When a loading drawer is pulled out of a robot cell, this piece closes the wall's window below the drawer's deck. It also carries the steel targets of two magnetic locks. Datum: rear edge of the deck, y forward; z = 0 at the deck's underside; x across, to the right as seen from outside the cell.

- Between the drawer's side walls, 224 apart inside.
- Fixed by M5 screws through the deck at x = ±70, y = 27 and 128.
- With the drawer out, the wall's inner face lies at y = 156 and the window's lower edge at z = -39. Leave at most 5 mm open at the bottom.
- Shut lock: target 36 × 40 facing rearward from y = 0, centred at x = 0, z = -45.
- Out lock: the same target facing forward, at x = 36, z = -67; its lock is placed to suit.
- Each target has two M4 screws, 12 above and below centre. Each lock pulls up to 500 N.
- Nothing below z = -92.
- Make 24 a year; dry hall.

Two upright faces joined under a deck make a channel, so I bend it from one strip of sheet. Galvanised steel needs no coating afterwards.

The out lock sets the thickness. 500 N acts 64 mm below the bend, or 32 N m. Spread over about 160 mm of width, that is 133 MPa in 3 mm sheet. In 2 mm it would be 300 MPa, and the leg would bend.

The front leg stands at y = 155, 1 mm behind the wall when the drawer is out, so it doesn't rub. It reaches down to z = -37 and leaves 2 mm above the window's lower edge. The rear leg goes to z = -89, 2 mm past the lower target, so both targets lie fully on metal. They sit on opposite faces of that one leg. The strip is 216 mm wide, 4 mm clear of each side wall, and its cut edges are broken.

CAD program (CadQuery, mm):

```python
"""Drawer skirt. Its front leg shuts the window under the deck; the rear one carries a target for each lock.

Drawn where it sits in the cell with the drawer shut: y runs rearward, and the brief's y = 0 and z = 0 lie at y = 612 and z = 875. x is the brief's.
"""

import cadquery as cq


def pair(half, middle=0):
    return [middle - half, middle + half]


def grid(firsts, seconds):
    return [(a, b) for a in firsts for b in seconds]


CLEAR = {3: 3.4, 4: 4.5, 5: 5.5, 6: 6.6, 8: 9, 10: 11, 12: 13.5}
BASE_TOP = 750
TABLE_T = 20
TABLE = BASE_TOP + TABLE_T
EDGE_BREAK = 0.3  # on the cut edges that a hand meets
PANE_T = 6
TARGET = (36, 10, 40)
TARGET_SCREWS = pair(12)
LOCK_RISE = 60
DRAWER_TRAVEL = 450
DRAWER_W = 230
DRAWER_L = 600
DRAWER_T = 3
DRAWER_Z = (840, 878)
DRAWER_WINDOW = (262, 836, 938)
BACK_SCREWS = grid(pair(70), [484])
SKIRT_SCREWS = grid(pair(70), [585])
SLIDE_Y = 12
DRAWER_END, DRAWER_TARGET_Z = SLIDE_Y + DRAWER_L, TABLE + LOCK_RISE
OUT_LOCK_AT, OUT_LOCK_RISE = (36, DRAWER_END - DRAWER_T - TARGET[1] - DRAWER_TRAVEL), 35  # faces inward and holds the drawer right out
OUT_TARGET_Z = TABLE + DRAWER_T + OUT_LOCK_RISE

BACK_Y = DRAWER_TRAVEL + PANE_T + 1  # it stays off the pane, so that the lock alone takes the pull
SKIRT_SPOTS = grid([0], [DRAWER_TARGET_Z + z for z in TARGET_SCREWS])
OUT_TARGET_SPOTS = grid(OUT_LOCK_AT[:1], [OUT_TARGET_Z + z for z in TARGET_SCREWS])

top, front, rear = DRAWER_Z[1] - DRAWER_T, DRAWER_WINDOW[1] + 2, OUT_TARGET_Z - TARGET[2] / 2 - 2
half_width = DRAWER_W / 2 - 2 * DRAWER_T - 1
bend = 2 * DRAWER_T  # outside radius; the inside one is DRAWER_T

# The section of the bent sheet, outside first, then back along the inside
skirt = (
    cq.Workplane("YZ", origin=(-half_width, 0, 0))
    .moveTo(DRAWER_END, rear)
    .lineTo(DRAWER_END, top - bend)
    .tangentArcPoint((DRAWER_END - bend, top), relative=False)
    .lineTo(BACK_Y + bend, top)
    .tangentArcPoint((BACK_Y, top - bend), relative=False)
    .lineTo(BACK_Y, front)
    .lineTo(BACK_Y + DRAWER_T, front)
    .lineTo(BACK_Y + DRAWER_T, top - bend)
    .tangentArcPoint((BACK_Y + bend, top - DRAWER_T), relative=False)
    .lineTo(DRAWER_END - bend, top - DRAWER_T)
    .tangentArcPoint((DRAWER_END - DRAWER_T, top - bend), relative=False)
    .lineTo(DRAWER_END - DRAWER_T, rear)
    .close()
    .extrude(2 * half_width)
)

# Both sides of the outline, but not the short edges across the sheet's thickness
skirt = (
    skirt.edges()
    .filter(lambda e: e.Length() > DRAWER_T + 0.1 and (abs(e.Center().x) > 1 or e.Center().z < front + 1))
    .chamfer(EDGE_BREAK)
)

deck_holes = (
    cq.Workplane("XY", origin=(0, 0, top))
    .pushPoints(BACK_SCREWS + SKIRT_SCREWS)
    .circle(CLEAR[5] / 2)
    .extrude(-DRAWER_T)
)
target_holes = (
    cq.Workplane("XZ", origin=(0, DRAWER_END, 0))
    .pushPoints(SKIRT_SPOTS + OUT_TARGET_SPOTS)
    .circle(CLEAR[4] / 2)
    .extrude(DRAWER_T)
)

result = skirt.cut(deck_holes).cut(target_holes)
```
